The gearbox that swings the thumb lies across the palm and must be tied to the palm frame.

Heights are from the frame's front face, lengths from the swing axis. The frame has a 14 mm gap for the motor; on both sides of it the face is flat for 6 mm, 5 mm thick there, and can be drilled and tapped. The gearbox's tail is centred over the gap, 12.4 mm wide, from 14.5 to 31 mm. Its flat top is at a height of 9.8 mm, with M2 threads at 21 and 28 mm. The gearbox's body has the same width and top from 9.8 mm on. The motor behind it is 13 mm across, its centre 0.9 mm below the frame's face.

Keep 10 mm from the swing axis for the moving thumb. The palm cover leaves 12.9 mm of height.

The thumb's tip can see 49 N, 115 mm out, in any direction. The gearbox must come back to the same place after service. 1,000 a year.

49 N at 115 mm is 5.6 N m, which has to cross a gap from a small tail. I use a saddle: two legs on the frame and a web over the gearbox. It is milled from 7075 in two set-ups and anodised.

The channel is 12.43 mm wide, so its walls locate the tail with 0.015 mm a side and take the twisting off the M2 screws. The web is 2.8 mm thick and takes those two screws, countersunk. If the stretched thumb is pushed toward the back of the hand, the tail tips on its end at 31 mm, and the screw at 21 mm sees up to 49 × (115 + 31) / 10 = 715 N. Both screws must be of class 10.9, which bears about 1.4 kN with a countersunk head. Near the frame the channel widens to 14.4 mm, because the motor is wider than the tail.

Four M2.5 screws stand 9.7 mm either side of the middle and 14.5 mm apart along the gap. Tipping along the gap is the worse way. With the thumb stretched out away from the saddle, the load is 115 + 28.5 = 143.5 mm from the far pair, and the near pair sees 49 × 143.5 / 14.5 = 485 N. Their heads are sunk to leave 6 mm under them, which keeps the top at 12.6 mm, below the cover. Two 2 mm dowel holes bring the saddle back to its place.

The model, in OpenSCAD:

```openscad
// Thumb bracket. A saddle that bridges the palm frame's two plates, on two dowels and four screws. The swing gearbox lies in its channel.
// Drawn in the hand's axes: heights run along +Y from the frame's face at y = 10.4, lengths along +X from the swing axis at x = -20, and the gap's middle is at z = 58.

$fn = 96;
eps = 0.01;

THUMB_ROOT = [-20, 21.5, 58];  // a point on the swing axis, midway across the gap
MODULE = 0.6;
WHEEL_TEETH = 28;
WORM_PITCH_D = 7.2;
WHEEL_R = MODULE * WHEEL_TEETH / 2;
CENTRES = WHEEL_R + WORM_PITCH_D / 2;
FOOT_HALF = 6.2;
TAIL_Y = [-5.3, -1.3];
TAIL_SCREWS = [-21, -28];
RUN = 0.03;
PRESS = 0.02;
MOTOR_D = 13;
LINK_PIN_D = 2;
POST_Y = 10.4;
BRACKET_X = [-9.5, 12];
BRACKET_HALF = 13;
BRACKET_Y = [THUMB_ROOT[1] + TAIL_Y[1], THUMB_ROOT[1] + 1.5];  // the two faces of its web
BRACKET_CLAMP = 6;
BRACKET_RELIEF = [MOTOR_D / 2 + 0.7, THUMB_ROOT[1] - CENTRES + 4];  // room round the swing motor: half width, y of its floor
BRACKET_ROWS = [for (side = [-1, 1]) THUMB_ROOT[2] + side * 9.7];
BRACKET_SCREWS = [for (z = BRACKET_ROWS, x = [-6, 8.5]) [x, z]];  // M2.5
BRACKET_DOWELS = [for (z = BRACKET_ROWS) [-1.3, z]];  // 2 m6 x 6

middle = THUMB_ROOT[2];
seat = FOOT_HALF + RUN / 2;
length = BRACKET_X[1] - BRACKET_X[0];
height = BRACKET_Y[1] - POST_Y;

// Puts children on the web's outer face, with their +Z into the bracket.
module from_top(x = 0, z = 0) {
    translate([x, BRACKET_Y[1], z]) rotate([90, 0, 0]) children();
}

// A channel along X, open towards the frame.
module channel(half, floor_y) {
    translate([BRACKET_X[0] - eps, POST_Y - eps, middle - half])
        cube([length + 2 * eps, floor_y - POST_Y + eps, 2 * half]);
}

module countersunk_hole(r, head_r, depth) {
    translate([0, 0, -eps]) {
        cylinder(r = r, h = depth + eps);
        cylinder(r1 = head_r + eps, r2 = r, h = head_r - r + eps);
    }
}

module counterbored_hole(r, head_r, head_depth) {
    translate([0, 0, -eps]) {
        cylinder(r = r, h = height + 2 * eps);
        cylinder(r = head_r, h = head_depth + eps);
    }
}

difference() {
    from_top()
        linear_extrude(height)
            offset(r = 3) offset(delta = -3)
                translate([BRACKET_X[0], middle - BRACKET_HALF])
                    square([length, 2 * BRACKET_HALF]);

    channel(seat, BRACKET_Y[0]);
    channel(BRACKET_RELIEF[0], BRACKET_RELIEF[1]);

    for (z = TAIL_SCREWS)
        from_top(THUMB_ROOT[0] - z, middle)
            countersunk_hole(1.1, 2.25, 4);

    for (at = BRACKET_SCREWS)
        from_top(at[0], at[1])
            counterbored_hole(1.35, 2.4, height - BRACKET_CLAMP);

    for (at = BRACKET_DOWELS)
        from_top(at[0], at[1])
            translate([0, 0, -eps])
                cylinder(r = (LINK_PIN_D + PRESS / 2) / 2, h = height + 2 * eps);
}
```
